We need 240,000 shafts a year to join gear and propeller in a toy quadcopter's rotors. The datum is the underside of the gear's hub, and heights run upward. The plastic gear has a 1.94 mm bore, 2.45 mm long, and sits in place by pressing; below it a recess 3.4 mm across is free for 1.0 mm. Two bronze bushes of 2 mm bore lie from 2.6 to 4.6 mm and from 26.5 to 28.5 mm.

The propeller's hub starts at 28.7 mm with a 2 mm bore, 9.8 mm deep. Its top 3.1 mm is D-shaped, with the flat 0.68 mm from the axis. A 1.2 mm cross screw passes at 32.9 mm, parallel to that flat. The rotor pulls up with 0.56 N, takes 7.5 mN m and turns at up to 6,300 rpm. Crashes strike the blades, about 10 mm above the upper bush.

Lift pulls the shaft up out of the gear, so it wants a head at the bottom. Heading from wire gives that head, 3.2 mm across and 0.85 mm high, without cutting it from thick bar. Soft C10C steel heads and knurls well.

Above the head a knurl of 2 mm, 2.25 mm long, bites into the gear's bore and carries the torque. The rest is 1.96 mm, ground where it runs, which leaves 0.04 mm of play in the bushes. Twisting is no concern: even at the cross hole, where two segments of 0.37 mm² remain about 1.5 mm apart, the mean shear is 7.5 / 1.5 / 0.37 = 14 MPa. Bending in a crash is. The soft shaft may then bend, which I accept, since the bushes set its diameter.

The tip reaches 38.5 mm, the end of the propeller's bore, and so sets the propeller's height. A flat, 0.65 mm from the axis and 3.3 mm long, drives the D and turns the holes into line. The 1.25 mm cross hole then lets the screw pass freely.

The model, in build123d:

```python
"""Rotor shaft. Knurled above its head for the gear. The flat drives the propeller and turns its screw's hole into line, and the tip sets its height."""

from build123d import *

UPPER_POD = [(0, 17.8, 0.5), (6, 17.4, 0.75), (11, 16.75, 1.25), (15.3, 15.9, 1.95)]
POD_TOP_Z = UPPER_POD[-1][0]
GEAR_Z = -13.1
GEAR_HUB = (0.3, 2.75)
CARRIER_Z = -10.2
BUSH_LENGTH = 2
BUSH_PROUD = 0.2
COLUMN_HEIGHT = POD_TOP_Z + 0.2 - CARRIER_Z
BUSH_SPACING = COLUMN_HEIGHT + BUSH_PROUD - BUSH_LENGTH
SHAFT_D, KNURL_D, SHAFT_HEAD_D, SHAFT_HEAD_HEIGHT, CROSS_HOLE_D = 1.96, 2, 3.2, 0.85, 1.25
SHAFT_Z, KNURL_LENGTH = GEAR_Z + GEAR_HUB[0], GEAR_HUB[1] - GEAR_HUB[0] - 0.2
FLAT_X = 0.65
FLAT_LENGTH = 3.3
HUB_GAP = 0.2  # with the gap over the gear's hub, the rotor floats 0.35
PROP_Z = CARRIER_Z + BUSH_SPACING + BUSH_LENGTH + HUB_GAP
HUB_BORE_DEPTH = 9.8
CROSS_SCREW_Z = 4.2
SHAFT_LENGTH = PROP_Z + HUB_BORE_DEPTH - SHAFT_Z
CROSS_HOLE_Z = PROP_Z + CROSS_SCREW_Z - SHAFT_Z


def shaft_outline(d):
    head = SHAFT_HEAD_D / 2
    return [(0, -SHAFT_HEAD_HEIGHT), (head - 0.25, -SHAFT_HEAD_HEIGHT), (head, 0.25 - SHAFT_HEAD_HEIGHT), (head, 0), (KNURL_D / 2, 0), (KNURL_D / 2, KNURL_LENGTH),
            (d / 2, KNURL_LENGTH + 0.05), (d / 2, SHAFT_LENGTH - 0.3), (SHAFT_D / 2 - 0.2, SHAFT_LENGTH), (0, SHAFT_LENGTH)]


with BuildPart() as shaft:
    with BuildSketch(Plane.XZ):
        Polygon(*shaft_outline(SHAFT_D), align=None)
    revolve(axis=Axis.Z)
    with Locations(Pos(0, 0, CROSS_HOLE_Z) * Rot(90, 0, 0)):
        Cylinder(CROSS_HOLE_D / 2, 2 * SHAFT_D, mode=Mode.SUBTRACT)
    with Locations((FLAT_X, 0, SHAFT_LENGTH)):
        Box(SHAFT_D, SHAFT_D, FLAT_LENGTH, align=(Align.MIN, Align.CENTER, Align.MAX), mode=Mode.SUBTRACT)

result = shaft.part
```
